A walking toy swings each leg from a crank on the end of a cross shaft. One crank sits at each end, half a turn apart. Distances are from the shaft's middle, outward.

What it meets:
- a 3 mm steel shaft that ends at 13 mm, its last 4 mm knurled
- a greased hole in an ABS wall, 6.15 mm across, from 8.9 to 10.85 mm, which is the shaft's only support on this side
- a leg's rocker between 14.4 and 17.4 mm, pivoted 33 mm below the shaft, with a radial slot 3.85 mm wide, to be driven round a 3 mm radius
- at 8.8 mm, a spring or a gear that leans on the crank's inner end with up to 17 N

What it bears: 60 rpm, and 0.11 N m when a leg is held, all of it on one crank. It must neither turn nor creep on the shaft.

Needed: 200,000 a year.

The crank is journal, thrust face and drive pin at once, so it wants a plastic that slides well on ABS. Acetal does, and one moulding replaces a bush, a web and a pin.

The hub is moulded 6 mm across, 0.15 mm less than the hole. Its 0.09 mm press on the shaft swells it by about 0.06 mm, so it runs in the wall with some 0.09 mm of play. Its inner end, at 8.8 mm, takes the thrust. A 10 mm disc from 11 to 14.2 mm carries the pin and stops 0.2 mm short of the rocker.

The pin is 3.6 mm across and ends at 18 mm, past the rocker. With a leg held in mid-stroke it takes 110 / 3 = 37 N. At the rocker's middle, 1.7 mm from the disc, that is 37 × 1.7 / 4.6 = 14 MPa. Toward the ends of the stroke the lever shortens, most while the pin is below the shaft: 60° of crank turn from the middle, the rocker leans 4.7°, the lever is 3 × cos 64.7° = 1.28 mm and the pin takes 110 / 1.28 = 86 N, or 32 MPa, just over half of acetal's 60 MPa. Closer to the ends the torque no longer limits the force; only the give of the rocker and leg does. The pin reaches 60 MPa at 60 × 4.6 / 1.7 = 162 N. Whether the give keeps it below that is still to be tried: hold a foot just short of each end of its stroke, run the motor and look for a bent pin.

The bore is 2.91 mm, so the knurl bites along its whole length. It is blind and bottoms on the shaft's end, which sets the crank's position. A jig sets the angle. A 0.2 mm lead-in starts the shaft straight.

CAD program (OpenSCAD, mm):

```openscad
// Crank. Pressed home on the shaft's knurl, in a jig that sets the two half a turn apart; its hub is the journal.

$fn = 96;
eps = 0.01;

THROW = 3;  // crank radius: 20 mm of stroke at the foot
PIN_DRAFT = 0.6;
LEAD_IN = 0.2;

CRANK_PIN = 3.6;
SHAFT_D = 3;
SHAFT_LENGTH = 26;
CRANK_HUB = 6;
CRANK_D = 10;
CRANK_DRAFT = 1;
CRANK_X = [8.8, 11, 14.2];
CRANK_PIN_END = 18;
PIN_CHAMFER = 0.3;

hub = CRANK_X[0];
back = CRANK_X[1];
face = CRANK_X[2];
bore = (SHAFT_D - 0.09) / 2;

module web() {
    rotate_extrude()
        polygon([
            [0, hub],
            [CRANK_HUB / 2, hub],
            [CRANK_HUB / 2, back],
            [CRANK_D / 2, back],
            [CRANK_D / 2 - (face - back) * tan(CRANK_DRAFT), face],
            [0, face]
        ]);
}

module pin() {
    high = CRANK_PIN_END - face;
    tip = CRANK_PIN / 2 - high * tan(PIN_DRAFT);
    rotate_extrude()
        polygon([
            [0, face - eps],
            [CRANK_PIN / 2, face - eps],
            [CRANK_PIN / 2, face],
            [tip + PIN_CHAMFER * sin(PIN_DRAFT), CRANK_PIN_END - PIN_CHAMFER * cos(PIN_DRAFT)],
            [tip - PIN_CHAMFER, CRANK_PIN_END],
            [0, CRANK_PIN_END]
        ]);
}

module shaft_bore() {
    rotate_extrude()
        polygon([
            [0, hub - eps],
            [bore + LEAD_IN, hub - eps],
            [bore + LEAD_IN, hub],
            [bore, hub + LEAD_IN],
            [bore, SHAFT_LENGTH / 2],
            [0, SHAFT_LENGTH / 2]
        ]);
}

module crank() {
    difference() {
        union() {
            web();
            translate([THROW, 0, 0]) pin();
        }
        shaft_bore();
    }
}

// the shaft's axis lies along x
rotate([90, 0, 90]) crank();
```
